This is the arm-side half of a robot reducer's turning output. z is zero in the middle of the gearing, positive toward the arm.

The arm seats at z = 44 on a 135 h7 pilot and a 47 H7 bore, 3 deep. Six M14 screws hold it: on ±y on an 84 circle, and 35° to each side on a 97 circle. A 6 mm index pin sits at y = -30.5. A bearing ring of 115 bore fills z = 11.5 to 24; a seal runs on the 135 pilot. At x = ±36 sit bearing cups, 40 x 11, backed at z = 25.55, and 55.5 mm gears at z = 30 to 39. The input pinion that drives them, 22.5 mm across, comes up the axis through this half and ends at z = 40.

The other half starts at z = -11.5 and passes 1,029 N m across. Between them two discs orbit by 1.3; they can be opened from radius 21 to 52, within 45° of ±y. Make 20,000 a year.

The torque from the far half has to cross the discs, so two posts are forged in one with the plate, in 42CrMo4. A separate post would add a joint in the load path.

Each post spans radii 23 to 50 and 80°, which leaves at least 2 mm to the openings and 0.7 at full orbit. Less its holes it has about 1,070 mm² of section: 1,029 N m / 2 / 38 mm is 13.5 kN, or 13 MPa in shear. Each post end takes two M12 threads and one 8 mm pin hole. The pins stand at 43 and 41 from the axis, so the other half fits only one way round.

The gears lie in two 57 mm pockets, 15 deep, with 0.75 round the teeth. Each cup is pressed into 39.98 against a shoulder. Only 1.5 mm of wall is left between the cup and the 115 seat. The seats are ground with both halves pinned together.

The model, in build123d:

```python
"""Output carrier."""

import math
from build123d import *

OUTPUT_Z = 44
LEAD_IN, SMALL_EDGE, ROOT_R = 0.5, 0.3, 0.4
MAIN_PRESS = 0.03
DOWEL_PRESS = 0.02
CUP_PRESS = 0.02  # the middle of N6: the cups pass the whole torque to the carrier and must not shift
DRILL_POINT = 140
RING_Z = 11  # half the width of the case's ring of pins round the discs
CENTRE_BORE = 26
MODULE = 1.5
GEAR_TEETH = 36
PINION_TEETH = 12
CRANK_X = MODULE * (GEAR_TEETH + PINION_TEETH) / 2
MAIN_BORE = 115
MAIN_W = 13
SHOULDER_Z = RING_Z + MAIN_W
SHOULDER_D = 126  # on both carrier halves
OUTPUT_D, OUTPUT_EDGE = 135, 1  # h7
RELIEF_Z = SHOULDER_Z + 1  # clears the main bearing's cage
RECESS_D, RECESS_Z = 47, OUTPUT_Z - 3  # H7
WAIST_D, WAIST_Z, WAIST_EDGE = 38, OUTPUT_Z - 10, 0.8
THROAT_D = 36
THROAT_Z = WAIST_Z - (WAIST_D - THROAT_D) / 2
POCKET_D, CUSP_R, RIM_CUSP_R = 57, 12, 5
POCKET_Z = OUTPUT_Z - 15
OUTPUT_THREAD, OUTPUT_PITCH, OUTPUT_SINK_D = 14, 2, 15  # M14
OUTPUT_THREAD_DEPTH, OUTPUT_DRILL_DEPTH = 18, 24
INNER_BOLT_CIRCLE, OUTER_BOLT_CIRCLE, BOLT_SPREAD = 84, 97, 35
INDEX_HOLE_D, INDEX_HOLE_Y = 6, -30.5
INDEX_HOLE_DEPTH = 10
PLATE_Z = RING_Z + 0.5  # the faces of both carrier halves toward the discs
POST_INNER_R, POST_OUTER_R, POST_HALF_ANGLE, POST_CORNER_R = 23, 50, 40, 6
SCREW_D = 12
SCREW_PITCH = 1.75
SCREW_X, SCREW_Y = 15, 36
SCREW_THREAD_DEPTH, SCREW_DRILL_DEPTH = 21, 25
DOWEL_D = 8
DOWEL_HOLE_DEPTH = 14
DOWEL_YS = 43, -41  # unequal, so that the other half goes on only as it was ground with this one
CUP_D = 40
TAPER_W = 13.25
CUP_SEAT_D, CUP_SHOULDER_D = CUP_D - CUP_PRESS, 34
WASHER_T = 1.3
CONE_Z = RING_Z + WASHER_T
CUP_BACK_Z = CONE_Z + TAPER_W


def polar(radius, angle):
    return radius * math.cos(math.radians(angle)), radius * math.sin(math.radians(angle))


SIDES = (1, -1)
CRANK_SPOTS = [(side * CRANK_X, 0) for side in SIDES]
SCREW_SPOTS = [(across * SCREW_X, side * SCREW_Y) for side in SIDES for across in SIDES]
DOWEL_SPOTS = [(0, y) for y in DOWEL_YS]
OUTPUT_SPOTS = [polar((OUTER_BOLT_CIRCLE if k else INNER_BOLT_CIRCLE) / 2, side * 90 + k * BOLT_SPREAD) for side in SIDES for k in (-1, 0, 1)]
FLIP = (180, 0, 0)
DOWN = (Align.CENTER, Align.CENTER, Align.MAX)


def section(*corners):
    """Half section of a round piece through corners (diameter, z); a third value is the corner's radius or, if negative, its chamfer."""
    with BuildSketch(Plane.XZ) as sketch:
        with BuildLine():
            Polyline([(d / 2, z) for d, z, *_ in corners], close=True)
        make_face()
        for d, z, edge in (c for c in corners if len(c) == 3):
            corner = sketch.vertices().sort_by_distance((d / 2, z, 0))[0]
            fillet(corner, edge) if edge > 0 else chamfer(corner, -edge)
    return sketch.sketch


def blind_hole(d, depth, sink_d):
    """A drilled hole under z = 0, with its countersink and the drill's point."""
    point = d / 2 / math.tan(math.radians(DRILL_POINT / 2))
    with BuildPart() as hole:
        revolve(section((0, 0), (sink_d, 0), (d, (d - sink_d) / 2), (d, -depth), (0, -depth - point)), Axis.Z)
    return hole.part


def tapped_hole(d, pitch, thread_depth, drill_depth, sink_d):
    with BuildPart() as hole:
        add(blind_hole(round(d - pitch, 1), drill_depth, sink_d))
        Cylinder(d / 2, thread_depth, align=DOWN)
    return hole.part


def post_outline(room=0):
    """The post on +y, or with room its window in a disc."""
    with BuildSketch() as sketch:
        with BuildLine():
            outer = CenterArc((0, 0), POST_OUTER_R, 90 - POST_HALF_ANGLE, 2 * POST_HALF_ANGLE)
            inner = CenterArc((0, 0), POST_INNER_R, 90 - POST_HALF_ANGLE, 2 * POST_HALF_ANGLE)
            Line(inner @ 0, outer @ 0)
            Line(inner @ 1, outer @ 1)
        make_face()
        fillet(sketch.vertices(), POST_CORNER_R)
        if room:
            offset(amount=room)
    return sketch.sketch


def pocket_outline(middle_d=THROAT_D, cusp_r=CUSP_R):
    """The figure of eight round both spur gears."""
    with BuildSketch() as sketch:
        Circle(middle_d / 2)
        with Locations(CRANK_SPOTS):
            Circle(POCKET_D / 2)
        fillet([v for v in sketch.vertices() if abs(v.Y) > 1 and abs(v.X) > 1], cusp_r)
    return sketch.sketch


def front_cup_bore():
    """The seat of a 30203 cup with its shoulder, from the discs' side outward."""
    with BuildPart() as bore:
        revolve(section((0, PLATE_Z), (CUP_SEAT_D + 2 * SMALL_EDGE, PLATE_Z), (CUP_SEAT_D, PLATE_Z + SMALL_EDGE), (CUP_SEAT_D, CUP_BACK_Z, ROOT_R), (CUP_SHOULDER_D, CUP_BACK_Z),
                        (CUP_SHOULDER_D, POCKET_Z - SMALL_EDGE), (CUP_SHOULDER_D + 2 * SMALL_EDGE, POCKET_Z), (0, POCKET_Z)), Axis.Z)
    return bore.part


seat = MAIN_BORE + MAIN_PRESS
with BuildPart() as carrier:
    revolve(section(
        (CENTRE_BORE, PLATE_Z), (seat, PLATE_Z, -LEAD_IN), (seat, SHOULDER_Z, ROOT_R), (SHOULDER_D, SHOULDER_Z), (SHOULDER_D, RELIEF_Z, ROOT_R),
        (OUTPUT_D, RELIEF_Z, -LEAD_IN), (OUTPUT_D, OUTPUT_Z, -OUTPUT_EDGE),
        (RECESS_D, OUTPUT_Z, -OUTPUT_EDGE), (RECESS_D, RECESS_Z), (WAIST_D, RECESS_Z, -WAIST_EDGE),
        (WAIST_D, WAIST_Z), (THROAT_D, THROAT_Z), (THROAT_D, POCKET_Z), (CENTRE_BORE, POCKET_Z, -LEAD_IN)), Axis.Z)
    with BuildSketch(Plane.XY.offset(PLATE_Z)):  # posts
        with PolarLocations(0, 2):
            add(post_outline())
    extrude(amount=-2 * PLATE_Z)
    chamfer(carrier.faces().group_by(Axis.Z)[0].edges(), LEAD_IN)
    with BuildSketch(Plane.XY.offset(POCKET_Z)):
        add(pocket_outline())
    extrude(amount=OUTPUT_Z - POCKET_Z, mode=Mode.SUBTRACT)
    with BuildSketch(Plane.XY.offset(RECESS_Z)):
        add(pocket_outline(RECESS_D, RIM_CUSP_R))
    extrude(amount=OUTPUT_Z - RECESS_Z, mode=Mode.SUBTRACT)
    with Locations([(x, y, OUTPUT_Z) for x, y in CRANK_SPOTS]):
        Cone(POCKET_D / 2, POCKET_D / 2 + LEAD_IN, LEAD_IN, align=DOWN, mode=Mode.SUBTRACT)
    with Locations(CRANK_SPOTS):
        add(front_cup_bore(), mode=Mode.SUBTRACT)
    with Locations([(x, y, OUTPUT_Z) for x, y in OUTPUT_SPOTS]):
        add(tapped_hole(OUTPUT_THREAD, OUTPUT_PITCH, OUTPUT_THREAD_DEPTH, OUTPUT_DRILL_DEPTH, OUTPUT_SINK_D), mode=Mode.SUBTRACT)
    with Locations((0, INDEX_HOLE_Y, OUTPUT_Z)):
        add(blind_hole(INDEX_HOLE_D, INDEX_HOLE_DEPTH, INDEX_HOLE_D + 2 * SMALL_EDGE), mode=Mode.SUBTRACT)
    with Locations([Location((x, y, -PLATE_Z), FLIP) for x, y in SCREW_SPOTS]):
        add(tapped_hole(SCREW_D, SCREW_PITCH, SCREW_THREAD_DEPTH, SCREW_DRILL_DEPTH, SCREW_D + 2 * LEAD_IN), mode=Mode.SUBTRACT)
    with Locations([Location((x, y, -PLATE_Z), FLIP) for x, y in DOWEL_SPOTS]):
        add(blind_hole(DOWEL_D - DOWEL_PRESS, DOWEL_HOLE_DEPTH, DOWEL_D + 2 * LEAD_IN), mode=Mode.SUBTRACT)

result = carrier.part
```
